Design the roof panel over a radiator that is filled from above. From the panel's middle, its neighbours are butt welded to it at 512.5 mm either way along the container. Across the container it rests on top rails that run from 1,093 to 1,213 mm out on each side, and an 80 mm wide cross member, its edges rounded to 6 mm, supports it 170 mm from the middle, away from the radiator. An upright sleeve of 200 mm diameter passes through on the centre line, 388.5 mm from the middle toward the radiator, and is welded in watertight. Nothing may rise more than 32 mm above the rail tops. The roof must carry 3 kN on 600 x 300 mm, and shed rain. 60 a year are needed; the same roof has ten more bays of this size without a sleeve, 600 a year.

Sixty panels would not pay for a die, but 660 bays of one size a year can. So this panel is pressed from 2 mm S355MC in the die for all the bays, then trimmed and pierced.

Five ribs, 20 mm high at 205 mm pitch, run across the container and stiffen the sheet between the top rails. With the sheet they rise 22 mm, inside the 32 mm limit. Their flanks slope at only 35° and the bends are rounded from 10 mm, so the sheet can be drawn in one stroke. The ribs stop 16 mm short of the panel's sides, which leaves a flat rim to weld to the rails.

The cross member lies under the hollow of one rib. Its rounded edge stays 0.8 mm below the sheet at that rib's foot, and by itself would support nothing until the sheet sagged onto it. So it is stitch welded to the sheet there from below, with the gap filled.

The hole is 200.4 mm, 0.2 mm clear of the sleeve all round. It cuts through the outermost rib and ends 24 mm from the panel's edge. The sleeve's weld must therefore follow the rib's profile, and this is the place to check for leaks.

The hole also breaks this rib at mid-span, so 3 kN on the sleeve falls on the ribs to either side, one of them the next panel's. Each has a section modulus of about 2,850 mm³ and spans 2,186 mm between the rails. Under 1.5 kN spread over 600 mm it is bent to about 250 MPa. DC01 may yield from 140 MPa, and the roof could be dented for good here. S355MC yields from 355 MPa, 1.4 times that stress, and stands the 6% stretch of these ribs. The die must allow for its greater springback. The next panel's rib bears half the load, so the designer of the ten plain bays is asked for the same 2 mm S355MC.

The model, in CadQuery:

```python
"""Well roof panel, pressed from 2 mm S355MC."""

from math import radians, tan
import cadquery as cq


def row(first, pitch, count):
    return [first + k * pitch for k in range(count)]


LENGTH = 12192
HEIGHT = 2896
CORNER_X = 178
CORNER_Z = 118
CEILING = HEIGHT - CORNER_Z
ROOF = 2858
ROOF_DEEP = ROOF - CEILING
ROOF_THICK, ROOF_WIDE, RIB_PITCH, RIBS, RIB_HIGH = 2, 2410, 205, 5, 20
RIB_FOOT, RIB_CORNER, RIB_SLOPE, RIB_RADIUS = (140, 2370), 56, 35, 10
ROOF_PANEL, ROOT_GAP = RIBS * RIB_PITCH, 0.2  # the panels are butt welded
STACK_BAY = (CORNER_X + 3 * ROOF_PANEL, LENGTH - CORNER_X - 8 * ROOF_PANEL)
ROOF_PANEL_X = row(CORNER_X + ROOF_PANEL / 2, ROOF_PANEL, 3) + row(STACK_BAY[1] + ROOF_PANEL / 2, ROOF_PANEL, 8)
WELL_PANEL_X = ROOF_PANEL_X[-2]  # over the radiator's filler
RADIATOR_X = 10930
COOLANT_FILLER = (-65, 0)
WELL_X = RADIATOR_X + COOLANT_FILLER[0]
WELL_D = 200
WELL_HOLE = WELL_D + 0.4


def roof_form(lift):
    """All that lies under a face of the roof panel: its underside, or with lift = ROOF_THICK its top."""
    grow = lift * tan(radians(RIB_SLOPE / 2))
    wide = ROOF_PANEL - ROOT_GAP
    feet = (
        cq.Sketch()
        .rarray(RIB_PITCH, 1, RIBS, 1)
        .rect(RIB_FOOT[0] + 2 * grow, RIB_FOOT[1] + 2 * grow)
        .reset()
        .vertices()
        .fillet(RIB_CORNER + grow)
    )
    ribs = cq.Workplane("XY", origin=(0, 0, lift)).placeSketch(feet).extrude(RIB_HIGH, taper=90 - RIB_SLOPE)
    # the feet of the ribs, without the outline of the panel
    rib_feet = cq.selectors.BoxSelector(
        (1 - wide / 2, 1 - ROOF_WIDE / 2, lift - 1), (wide / 2 - 1, ROOF_WIDE / 2 - 1, lift + 1)
    )
    return (
        cq.Workplane("XY", origin=(0, 0, -RIB_HIGH))
        .box(wide, ROOF_WIDE, RIB_HIGH + lift, centered=(True, True, False))
        .union(ribs)
        .edges(rib_feet)
        .fillet(RIB_RADIUS + ROOF_THICK - lift)
        .edges(">Z")
        .fillet(RIB_RADIUS + lift)
    )


def make_roof_panel():
    return roof_form(ROOF_THICK).cut(roof_form(0))


x = WELL_PANEL_X
well = cq.Workplane("XY").center(WELL_X - x, 0).circle(WELL_HOLE / 2).extrude(ROOF_DEEP)

result = make_roof_panel().cut(well)
```
